Weld current from eight arcs, 1,200 A for 12 s in every 30, leaves a slowly turning steel spindle through this collar and three sprung brushes. The spindle's seat is 40 mm in diameter and 46 mm long, from a 50 mm shoulder to the next part; the brushes are centred 16.5 mm from the shoulder, stand 90 degrees apart and are each 60 mm wide across the spindle and 30 mm long along it, with faces bedded to the collar. Their holder has a bore of 108 mm, the speed is at most 10 rpm, there is welding dust, and six collars are needed a year.

The brushes set the diameter. A 60 mm brush on a 100 mm collar covers 2 × asin(30/50) = 74 degrees, so three fit at 90 degree spacing. Below 85 mm they would touch each other. At 100 mm the collar also clears the holder's bore by 4 mm all round.

It is 33 mm long, so the 30 mm brushes run on it with 1.5 mm to spare at each end, and the 1 mm chamfers stay outside their track.

Copper carries 1,200 A from seat to brush with little heat. The current has to enter through the bore, so that joint must stay tight: the bore is 39.94 mm, a press fit of 0.06 mm on the 40 mm seat. Chamfers at both ends of the bore start it straight. It is turned from bar, with no keyway or screw to break the contact.

The part in build123d (millimetres):

```python
"""Earth collar."""

from build123d import *

COLLAR_SEAT = 40
COLLAR_D = 100
COLLAR_Y = (-186, -153)


def outline(*corners):
    """A polygon through (x, y) corners; a third number rounds its corner."""
    points = [c[:2] for c in corners]
    if sum(a[0] * b[1] - a[1] * b[0] for a, b in zip(points, points[1:] + points[:1])) < 0:
        points.reverse()
    with BuildSketch() as sketch:
        Polygon(*points, align=None)
        for x, y, radius in (c for c in corners if len(c) == 3):
            fillet(sketch.vertices().sort_by_distance((x, y, 0))[0], radius)
    return sketch.sketch


def turned(profile):
    """A body of revolution about z from its (radius, z) corners."""
    revolve(Plane.XZ * outline(*profile), axis=Axis.Z)


def span(pair):
    return pair[1] - pair[0]


COLLAR_BORE = COLLAR_SEAT / 2 - 0.03
COLLAR = [(COLLAR_BORE, 1), (COLLAR_BORE + 1, 0), (COLLAR_D / 2 - 1, 0), (COLLAR_D / 2, 1), (COLLAR_D / 2, span(COLLAR_Y) - 1), (COLLAR_D / 2 - 1, span(COLLAR_Y)), (COLLAR_BORE + 1, span(COLLAR_Y)), (COLLAR_BORE, span(COLLAR_Y) - 1)]

with BuildPart() as collar:
    turned(COLLAR)

result = collar.part
```
